Needed: 100,000 seals a year between a connector's plastic flange and a steel panel, to IP67, from −40 to 125 °C.

- Datum: the floor of the flange's recess. The recess is 27.2 mm square and 1.6 mm deep, and the panel closes it when the flange's rim touches.
- A plastic boss rises through the middle, 16.5 mm across, and passes through a 17 mm hole in the panel.
- Four M3 screws pass through on a 20 mm square. Water must not get in along them either.
- The screws are tightened to only 0.35 N·m, about 580 N each.
- The seal should stay on the flange by itself until the panel is fitted.

Silicone keeps its spring over the whole temperature range. The gasket is 2 mm thick in a 1.6 mm recess, so the closed joint squeezes it by 20%, however hard the screws are turned.

A flat sheet squeezed that far would need much force and have nowhere to go. So the sheet is 1.1 mm thick and stands on beads 0.9 mm high, which spread into the space beside them. One bead runs round the panel's hole on a 20 mm circle, and a small one rings each 4 mm screw hole. The flat face lies on the panel.

The gasket alone does not keep water out along the screws. The small beads stop it from spreading sideways, but each hole leaves 0.5 mm all round an M3 shank, and water that creeps under the head can follow the thread through the panel. So an M3 sealing washer with a bonded rubber ring goes under each screw head, where the flange has flat room for 8 mm. Its rubber is silicone or EPDM, because common nitrile does not last from −40 to 125 °C. Four bought washers go with each gasket, 400,000 a year.

The bore is 15.9 mm and stretches over the 16.5 mm boss, which holds the gasket for assembly. The outline is 27 mm square with rounded corners. The beads call for a mould, and compression moulding also copes with the narrow webs beside the screw holes.

CAD program (OpenSCAD, mm):

```openscad
// Gasket.

$fn = 96;

HOLE_PITCH = 20;
BOSS_D = 16.5;
GASKET_W = 27;
GASKET_T = 2;
GASKET_R = 2.2;
// clear of the M3 screws, which sealing washers under their heads keep dry
GASKET_HOLE = 4;
// under the gasket, which fills 85% of its recess when clamped
BEAD_D = 20;
BEAD_W = 1.6;
BEAD_H = 0.9;

eps = 0.01;
bead = BEAD_D / 2;
w = BEAD_W / 2;

module at_screws() {
    for (x = [-1, 1], y = [-1, 1])
        translate([x * HOLE_PITCH / 2, y * HOLE_PITCH / 2, 0])
            children();
}

difference() {
    union() {
        translate([0, 0, BEAD_H])
            linear_extrude(GASKET_T - BEAD_H)
                difference() {
                    offset(r = GASKET_R)
                        square(GASKET_W - 2 * GASKET_R, center = true);
                    circle(BOSS_D / 2 - 0.3);
                }

        // Beads round the panel's hole and round each screw take the squeeze
        // and run eps into the sheet above them
        rotate_extrude()
            polygon([
                [bead - w + 0.2, 0],
                [bead + w - 0.2, 0],
                [bead + w + 0.2, BEAD_H],
                [bead + w + 0.2, BEAD_H + eps],
                [bead - w - 0.2, BEAD_H + eps],
                [bead - w - 0.2, BEAD_H]
            ]);
        at_screws()
            rotate_extrude()
                polygon([
                    [0, 0],
                    [GASKET_HOLE / 2 + 0.8, 0],
                    [GASKET_HOLE / 2 + 1.1, BEAD_H],
                    [GASKET_HOLE / 2 + 1.1, BEAD_H + eps],
                    [0, BEAD_H + eps]
                ]);
    }

    at_screws()
        translate([0, 0, -eps])
            cylinder(h = GASKET_T + 2 * eps, r = GASKET_HOLE / 2);
}
```
